The head of our counterbalance cylinder joins everything that holds oil. We build 300 a year.

Datum is the cylinder's axis. From behind comes the steel barrel, 70 mm outside and 60 mm bore. Its end is bevelled by 3.5 mm for the weld, which leaves a nose 63 mm across and 1 mm long. From the front comes the rod gland: a 61 mm spigot 18 mm long, sealed at its middle, under a 92 mm flange with six M8 on a 77 mm circle. Two accumulators, 124 mm across and 180 mm long, have to lie alongside the barrel, above and below it. They have M18 × 1.5 studs 13 mm long and 36 mm hexagons. A gauge with a 63 mm dial, a filling valve and a bursting disc all have M14 × 1.5 studs and 19 mm hexagons. All five seal on bonded washers 1.5 mm thick. Drilled ways are shut at the block's ends by DIN 906 plugs, M16 × 1.5 and 10 mm long.

Pressure reaches 249 bar, and the disc opens at 330. The gland must end up in line with the barrel.

I make it a solid block of S355, 94 × 270 × 50 mm, flame-cut and then machined from five sides. The steel welds to the barrel, and drilled ways replace pipes that could leak.

The accumulator ports are on the barrel's side, 106 mm above and below the axis, which leaves 9 mm between vessel and barrel. A 10 mm way drilled from each end links them to the central bore. It lies 20 mm from the rear face, so the gland's spigot doesn't cover it. Gauge and filling valve are on one side, the disc at the front.

The gland's 61 mm seat and its threads are cut after welding, in line with the barrel. Where those threads thin the side to 8.5 mm, 33 × 61 / (2 × 8.5) = 118 MPa at bursting pressure.

Each of these five ports has a spot face 1.5 mm deep. For the accumulators it is 44 mm wide, because their hexagons are 41.6 mm over the corners and must press on the washer alone.

The model, in build123d:

```python
"""Manifold. x runs forward along the cylinder's axis from its rear pivot, 385 mm behind this block's rear face; z points up."""

import math
from dataclasses import dataclass
from build123d import *

STOCK = 4
LEAD_IN = 1
PITCH = {3: 0.5, 4: 0.7, 5: 0.8, 6: 1, 8: 1.25, 10: 1.5, 12: 1.75, 16: 2, 24: 3}
BARREL_D = 70
WELD_BEVEL = 3.5
WELD_BACKING = (60.4, 4)
EYE_NECK = 72
BARREL_X, BLOCK_X, BLOCK_W, BLOCK_H = (EYE_NECK - WELD_BACKING[1], 386), (385, 435), 94, 270
ACCU_Z = 106
GLAND_SPIGOT = (61, 18)
GLAND_PCD = 77


def top(z, x=0, y=0):
    return Plane((x, y, z), (1, 0, 0), (0, 0, 1))


def under(z, x=0, y=0):
    return Plane((x, y, z), (1, 0, 0), (0, 0, -1))


def right(y, x=0, z=0):
    """Looks toward -y; its own x and y are x and z."""
    return Plane((x, y, z), (1, 0, 0), (0, -1, 0))


def front(x, y=0, z=0):
    return Plane((x, y, z), (0, 1, 0), (1, 0, 0))


def back(x, y=0, z=0):
    return Plane((x, y, z), (0, -1, 0), (-1, 0, 0))


def polar(r, angle, x=0, y=0):
    return x + r * math.cos(math.radians(angle)), y + r * math.sin(math.radians(angle))


def ring(count, circle, start=0):
    return tuple(polar(circle / 2, start + 360 * k / count) for k in range(count))


CENTRE = ((0, 0),)


def turned(profile, plane=Plane.XY, rounds=()):
    """A profile of (radius, z) revolved about the plane's normal. rounds: (corner's index, radius)."""
    with BuildPart() as body:
        with BuildSketch(Plane.XZ) as section:
            with BuildLine():
                Polyline(*profile, close=True)
            make_face()
            for index, radius in rounds:
                fillet(section.vertices().sort_by_distance((*profile[index], 0))[0], radius)
        revolve(axis=Axis.Z)
    return plane.location * body.part


def rounded(points, radius=0):
    """A polygon with round corners; a point's third number is its own radius."""
    with BuildSketch() as outline:
        with BuildLine():
            Polyline(*[p[:2] for p in points], close=True)
        make_face()
        for p in points:
            if r := p[2] if len(p) > 2 else radius:
                fillet(outline.vertices().sort_by_distance((*p[:2], 0))[0], r)
    return outline.sketch


def oblong(x0, x1, y0, y1, radius):
    return rounded([(x0, y0), (x1, y0), (x1, y1), (x0, y1)], radius)


@dataclass
class Holes:
    """Holes from a plane inward: "drill", "tap", "ream" or "flat" (spot face, counterbore)."""

    name: str
    plane: Plane
    spots: tuple
    d: float
    depth: float
    kind: str = "drill"
    through: bool = False
    above: float = 0  # metal may stand this far over the plane
    fine: float = 0  # a fine thread's pitch
    point: int = 140  # the drill's angle

    @property
    def pitch(self):
        return self.fine or PITCH[self.d]

    @property
    def drill_d(self):
        return round(self.d - self.pitch, 2) if self.kind == "tap" else self.d - 0.3 if self.kind == "ream" else self.d

    @property
    def drill_depth(self):
        return self.depth + (1 if self.through else 3 * self.pitch if self.kind == "tap" else 2 if self.kind == "ream" else 0)

    @property
    def tip(self):
        return self.drill_d / 2 / math.tan(math.radians(self.point / 2))

    def places(self, lift=0):
        return [self.plane.location * Pos(x, y, lift) for x, y in self.spots]

    def solids(self):
        r, core, end = self.d / 2, self.drill_d / 2, self.drill_depth
        if self.through or self.kind == "flat":
            steps = [(r, -end), (0, -end)]
        else:
            steps = [(r, -self.depth), (core, -self.depth)] * (core < r) + [(core, -end), (0, -end - self.tip)]
        tool = turned([(0, self.above + 0.5), (r, self.above + 0.5), *steps])
        return [place * tool for place in self.places()]

    def threads(self):
        return [thread(False, self.d, a.position, b.position, self.pitch) for a, b in zip(self.places(), self.places(-self.depth))] if self.kind == "tap" else []


@dataclass
class Seat:
    """A bore from a plane inward, opened out from a cored or drilled hole; a fit has a lead-in."""

    name: str
    plane: Plane
    d: float
    depth: float
    cored: float = 0
    fit: bool = True

    def solids(self):
        r = self.d / 2
        mouth = [(0, 0.5), (r + LEAD_IN + 0.5, 0.5), (r, -LEAD_IN)] if self.fit else [(0, 0.5), (r, 0.5)]
        return [turned([*mouth, (r, -self.depth), (0, -self.depth)], self.plane)]


def machine(cuts):
    """Takes the cuts out of the part that is being built."""
    add([solid for cut in cuts for solid in cut.solids()], mode=Mode.SUBTRACT)


def thread(male, d, start, end, pitch=0):
    return {"male": male, "d": d, "pitch": pitch or PITCH[d], "from": list(start), "to": list(end)}


def oil_port(name, plane, wall, spots=CENTRE, above=0):
    """The thread of a DIN 906 plug, M16 x 1.5, and the way from it into the central bore."""
    return [
        Holes(f"{name} oil plug", plane, spots, 16, 13, "tap", above=above, fine=1.5),
        Holes(f"{name} oil way", plane.offset(-13), spots, 10, wall - 13),
    ]


def spot_face(holes, d, depth=STOCK):
    return Holes(f"{holes.name} seat", holes.plane.offset(depth), holes.spots, d, depth, "flat")


def square(w, h, radius):
    return oblong(-w / 2, w / 2, -h / 2, h / 2, radius)


OIL_WAY_X = 405
PORT_SEAT = 1.5
ACCU_SEAT_D = 44
gland_holes = Holes("gland screws", front(BLOCK_X[1]), ring(6, GLAND_PCD), 8, 18, "tap")
accumulator_ports = Holes("accumulators", back(BLOCK_X[0] + PORT_SEAT), ((0, ACCU_Z), (0, -ACCU_Z)), 18, 13, "tap", fine=1.5)
gauge_ports = Holes("gauge and filling valve", right(PORT_SEAT - BLOCK_W / 2, OIL_WAY_X), ((0, 82), (0, -48)), 14, 13, "tap", fine=1.5)
burst_port = Holes("bursting disc", front(BLOCK_X[1] - PORT_SEAT, 0, -80), CENTRE, 14, 13, "tap", fine=1.5)
block_plugs = [*oil_port("upper", top(BLOCK_H / 2, OIL_WAY_X), BLOCK_H / 2 - 26), *oil_port("lower", under(-BLOCK_H / 2, OIL_WAY_X), BLOCK_H / 2 - 26)]
GLAND_SEAT = [Seat("gland seat", gland_holes.plane, GLAND_SPIGOT[0], BLOCK_X[1] - BARREL_X[1] + 0.2), gland_holes]  # cut after welding, in line with the barrel
MANIFOLD_CUTS = [
    Seat("barrel seat", back(BLOCK_X[0]), BARREL_D - 2 * WELD_BEVEL + 0.1, BARREL_X[1] - BLOCK_X[0], fit=False),  # the solid block backs the root until the gland seat is bored
    spot_face(accumulator_ports, ACCU_SEAT_D, PORT_SEAT),
    accumulator_ports,
    *(cut for port in (gauge_ports, burst_port) for cut in (spot_face(port, 24, PORT_SEAT), port)),
    Holes("gauge ways", gauge_ports.plane.offset(-13), gauge_ports.spots, 6, BLOCK_W / 2 - PORT_SEAT - 13),
    Holes("bursting disc way", burst_port.plane.offset(-13), CENTRE, 6, BLOCK_X[1] - OIL_WAY_X - PORT_SEAT - 13),
    *block_plugs,
]


def manifold_outline():
    return square(BLOCK_W, BLOCK_H, 16)


outline = manifold_outline()
thickness = BLOCK_X[1] - BLOCK_X[0]
cuts = MANIFOLD_CUTS + GLAND_SEAT
plane = front(BLOCK_X[0])

with BuildPart() as part:
    extrude(plane * outline, thickness, dir=plane.z_dir)
    if cuts:
        machine(cuts)

result = part.part
```
